- Carries eight 0.2 ml PCR tubes against eight magnets on a laboratory bench, and parks the same tubes away from them.
- Datum: centre of the underside; x along the row, y to the rear, z up. Both rows have 9 mm pitch, centred on x = 0.
- Tubes: 6.0 mm at the shoulder, then a 17° included cone 11 mm long. At the magnets: axes upright at y = 1.9, tips at z = 7.5. Parked: axes at y = -10, standing unaided.
- Magnets: 12 x 4 x 2 mm, brittle, one behind each tube, long side up. The bare front face starts at y = 3.31, z = 6.5 and leans back 8.5°. They are fitted from the front, and steel pulls each with 12 N.
- Loads: a thumb's 100 N down on the front edge of the tube support; 80 N down a tube when its cap is shut.
- Wiped with bleach and water, 4 to 40 °C.
- Room: 95 x 35 x 25 mm.
- 200 a year.

The magnets sit in pockets under an overhang, which a mould could only reach with side slides. For 200 a year I print the body in white resin by stereolithography and cure it under UV.

The wall leans 8.5° with the magnets. Its blind pockets leave 0.1 mm round each magnet for epoxy, since a press fit would chip it, and a well in the floor takes the excess.

Each tube passes a 6.2 mm hole and rests by its cone on two ribs, so the cone itself sets its distance from the magnet. The ribs also carry the shelf. With 100 N on one web, 4.5 mm ahead of the hole centres, the section is 2.8 mm wide and 5.5 mm deep: about 32 MPa, against some 45 MPa for the resin. Roots are rounded because the resin is brittle.

The parking sockets are 3.4 mm deep. The tip lands on the floor just before the cone wedges, and a 1.6 mm drain lets liquid out.

The part in CadQuery (millimetres):

```python
"""Body."""

import cadquery as cq
from math import radians, tan

PLACES, PITCH = 8, 9
TUBE_D, CONE_LENGTH, CONE_ANGLE = 6, 11, 8.5
TUBE_PLAY = 0.2  # from the cone to its magnet; outlasts 0.1 of the print and 0.05 of the magnet
LENGTH, WIDTH, BASE_T = 85.7, 29.5, 3.5
BASE_CORNER_R, EDGE_R, FOOT_EDGE_R = 5, 1.3, 1
HEIGHT, SHELF_T = 22.5, 2.7
SHELF_FRONT_Y, SHELF_CORNER_R = -2.6, 7
COVE_R = 1.6  # under the shelf
UNDERSIDE_LAP = 0.4  # the flat underside runs this far past the hole centres
HOLE_Y, HOLE_D, LEAD_IN = 1.9, 6.2, 0.5
RIB_GAP, RIB_H, RIB_R = 4.6, 5.6, 0.6
RIBS_L, END_RIB_ANGLE = 76, 68  # over the end ribs, which thicken toward the shelf
RIB_NOSE_Y, RIB_SUNK = -2.2, 0.1  # where a rib runs out into the shelf
TIP_Z = 7.5  # the tip of a seated tube hangs free, beside the foot of its magnet
WALL_T, ROOT_R, SHOULDER_R = 5.2, 1.2, 4.5
LEDGE_Z, LEDGE_BACK_Y, LEDGE_BROW_Y, LEDGE_FOOT_Y = 6.7, 0, -2.1, -5.2
LEDGE_R, CREST_R = 2.8, 1.4
CHANNEL_Y, CHANNEL_Z, CHANNEL_R = 0.9, 5.6, 1.2
SOCKET_Y, SOCKET_H, SOCKET_MOUTH_D, SOCKET_MOUTH_R = -10, 1.5, 3.8, 0.3
SOCKET_TOP_D, SOCKET_FLARE, SOCKET_BROW_R, SOCKET_FOOT_R = 5.6, 25, 0.5, 0.3
SOCKET_DEPTH, DRAIN_D = 3.4, 1.6  # the tip lands on the floor as the cone comes snug, before it wedges
MAGNET_W, MAGNET_EDGE_R, MAGNET_Z, MAGNET_PROUD = 4, 0.4, 6.5, 0.2
MAGNET_L, MAGNET_T = 12, 2  # stock block, poles alternating along the row
GLUE_GAP, GLUE_FILM = 0.1, 0.05  # epoxy round and behind each magnet
WELL_L, WELL_W, WELL_DEPTH = 10, 2, 0.6  # takes the spare epoxy
SLOPE = tan(radians(CONE_ANGLE))
TIP_R = TUBE_D / 2 - CONE_LENGTH * SLOPE
SHELF_Z, SOCKET_Z = HEIGHT - SHELF_T, BASE_T + SOCKET_H
SOCKET_FLOOR_Z = SOCKET_Z - SOCKET_DEPTH
BORE_Z = TIP_Z + (HOLE_D / 2 - TIP_R) / SLOPE  # where a hole runs into its cone
PLACE_X = [(i - (PLACES - 1) / 2) * PITCH for i in range(PLACES)]


def tube_r(z):
    """Radius of a seated tube's cone at height z."""
    return TIP_R + (z - TIP_Z) * SLOPE


def wall(z, depth=0):
    """(y, z) at a depth behind the wall's front face."""
    return HOLE_Y + tube_r(z) + TUBE_PLAY + MAGNET_PROUD + depth, z


def level(part, z):
    """The flat faces at height z."""
    return part.faces("|Z").filter(lambda face: abs(face.Center().z - z) < 0.01)


def row(solid, y, z):
    """A copy of the solid at each place."""
    copies = [solid.moved(cq.Location((x, y, z))) for x in PLACE_X]
    return cq.Workplane(obj=cq.Compound.makeCompound(copies))


def blend(part, addition, radius):
    """The part with an addition, rounded where the two meet."""
    def on_both(edge):
        middle = cq.Vertex.makeVertex(*edge.positionAt(0.5).toTuple())
        return all(middle.distance(shape) < 0.001 for shape in (addition.val(), part.val()))

    return part.union(addition).edges().filter(on_both).fillet(radius)


MAGNET_SEATS = cq.Plane(origin=(0, *wall(MAGNET_Z, -MAGNET_PROUD)), xDir=(1, 0, 0), normal=(0, -1, SLOPE))

section = [  # (y, z), corner radius
    ((-WIDTH / 2, 0), 0),  # base
    ((WIDTH / 2, 0), 0),
    ((WIDTH / 2, BASE_T), 0),
    (wall(BASE_T, WALL_T), ROOT_R),  # back of the wall
    (wall(HEIGHT, WALL_T), SHOULDER_R),
    ((SHELF_FRONT_Y, HEIGHT), 0),  # shelf
    ((SHELF_FRONT_Y, SHELF_Z - EDGE_R), 0),
    ((HOLE_Y, SHELF_Z), ROOT_R),
    (wall(SHELF_Z), COVE_R),
    (wall(CHANNEL_Z), CHANNEL_R),  # channel
    ((CHANNEL_Y, CHANNEL_Z), CHANNEL_R),
    ((LEDGE_BACK_Y, LEDGE_Z), CREST_R),  # ledge
    ((LEDGE_BROW_Y, LEDGE_Z), LEDGE_R),
    ((LEDGE_FOOT_Y, BASE_T), LEDGE_R),
    ((-WIDTH / 2, BASE_T), 0),
]

# A wedge along the wall, with a gap in front of each magnet and its lower edges rounded
ribs_top = SHELF_Z + EDGE_R
ribs_foot_l = RIBS_L - 4 * RIB_H / tan(radians(END_RIB_ANGLE))
rib_ends = (
    cq.Workplane("XZ")
    .polyline([
        (-RIBS_L / 2, ribs_top),
        (-ribs_foot_l / 2, ribs_top - 2 * RIB_H),
        (ribs_foot_l / 2, ribs_top - 2 * RIB_H),
        (RIBS_L / 2, ribs_top),
    ])
    .close()
    .extrude(WIDTH, both=True)
)
rib_gaps = cq.Workplane().rarray(PITCH, 1, PLACES, 1).box(RIB_GAP, 2 * WIDTH, 2 * HEIGHT)
ribs = (
    cq.Workplane("YZ", origin=(-LENGTH / 2, 0, 0))
    .polyline([
        (RIB_NOSE_Y, ribs_top),
        (RIB_NOSE_Y, SHELF_Z + RIB_SUNK),
        wall(SHELF_Z - RIB_H, ROOT_R),
        wall(ribs_top, ROOT_R),
    ])
    .close()
    .extrude(LENGTH)
    .intersect(rib_ends)
    .cut(rib_gaps)
    .edges(cq.selectors.BoxSelector((-LENGTH, HOLE_Y - 1, SHELF_Z - RIB_H), (LENGTH, HOLE_Y + 1, SHELF_Z)))
    .fillet(RIB_R)
)

# One section from end to end
profile = cq.Sketch().face(cq.Wire.makePolygon([cq.Vector(*corner) for corner, _ in section], close=True))
for corner, radius in section:
    if radius:
        profile.vertices(cq.selectors.NearestToPointSelector((*corner, 0))).fillet(radius).reset()
body = cq.Workplane("YZ", origin=(-LENGTH / 2, 0, 0)).placeSketch(profile).extrude(LENGTH)

# Round corners of base and shelf
body = body.edges("|Z").edges("<Z").fillet(BASE_CORNER_R)
body = body.edges("|Z").edges(">Z").fillet(SHELF_CORNER_R)

# Three rounded rims, each running from a front edge right round the body
body = body.edges(cq.selectors.NearestToPointSelector((0, -WIDTH / 2, 0))).fillet(FOOT_EDGE_R)
body = body.edges(cq.selectors.NearestToPointSelector((0, -WIDTH / 2, BASE_T))).fillet(EDGE_R)
body = body.edges(cq.selectors.NearestToPointSelector((0, SHELF_FRONT_Y, HEIGHT))).fillet(EDGE_R)

# Flat underside of the shelf, where the rounding runs out toward the front
body = body.cut(
    cq.Workplane(origin=(0, HOLE_Y + UNDERSIDE_LAP - WIDTH, SHELF_Z - SHELF_T))
    .box(2 * LENGTH, WIDTH, SHELF_T, centered=(True, False, False))
)

# A tapered rib on either side of each hole, blended in for wiping
body = blend(body, ribs, RIB_R)

# Holes for tube 0.2 at pitch 9, with lead-ins
body = body.cut(row(cq.Solid.makeCylinder(HOLE_D / 2, HEIGHT - BORE_Z), HOLE_Y, BORE_Z))
body = body.faces(">Z").edges(cq.selectors.RadiusNthSelector(0)).fillet(LEAD_IN)

# Between the ribs each hole runs on as the 17 degree cone of tube 0.2, which bears before the tip
body = body.cut(row(cq.Solid.makeCone(TIP_R, HOLE_D / 2, BORE_Z - TIP_Z), HOLE_Y, TIP_Z))

# Raised rings of the front sockets
ring_foot_r = SOCKET_TOP_D / 2 + 2 * SOCKET_H * tan(radians(SOCKET_FLARE))
rings = row(cq.Solid.makeCone(ring_foot_r, SOCKET_TOP_D / 2, 2 * SOCKET_H), SOCKET_Y, SOCKET_Z - 2 * SOCKET_H)
body = blend(body, rings, SOCKET_FOOT_R)
body = level(body, SOCKET_Z).edges().fillet(SOCKET_BROW_R)

# Their bores have the cone of tube 0.2, and a floor that drains through the base
socket_floor_r = SOCKET_MOUTH_D / 2 - SOCKET_DEPTH * SLOPE
body = body.cut(row(cq.Solid.makeCone(socket_floor_r, SOCKET_MOUTH_D / 2, SOCKET_DEPTH), SOCKET_Y, SOCKET_FLOOR_Z))
body = body.cut(row(cq.Solid.makeCylinder(DRAIN_D / 2, SOCKET_Z), SOCKET_Y, 0))
body = level(body, SOCKET_Z).edges(cq.selectors.RadiusNthSelector(0)).fillet(SOCKET_MOUTH_R)

# Blind pockets, whose floors set the depth and tilt of the magnets
body = body.cut(
    cq.Workplane(MAGNET_SEATS)
    .center(0, MAGNET_L / 2)
    .rarray(PITCH, 1, PLACES, 1)
    .rect(MAGNET_W + 2 * GLUE_GAP, MAGNET_L + 2 * GLUE_GAP)
    .extrude(MAGNET_T + GLUE_FILM, both=True)
    .edges(cq.selectors.ParallelDirSelector(MAGNET_SEATS.zDir))
    .fillet(MAGNET_EDGE_R + GLUE_GAP)
)

# A well in each floor, so that the magnet doesn't ride on its glue
body = body.cut(
    cq.Workplane(MAGNET_SEATS)
    .center(0, MAGNET_L / 2)
    .rarray(PITCH, 1, PLACES, 1)
    .slot2D(WELL_L, WELL_W, 90)
    .extrude(-MAGNET_T - GLUE_FILM - WELL_DEPTH)
)

result = body
```
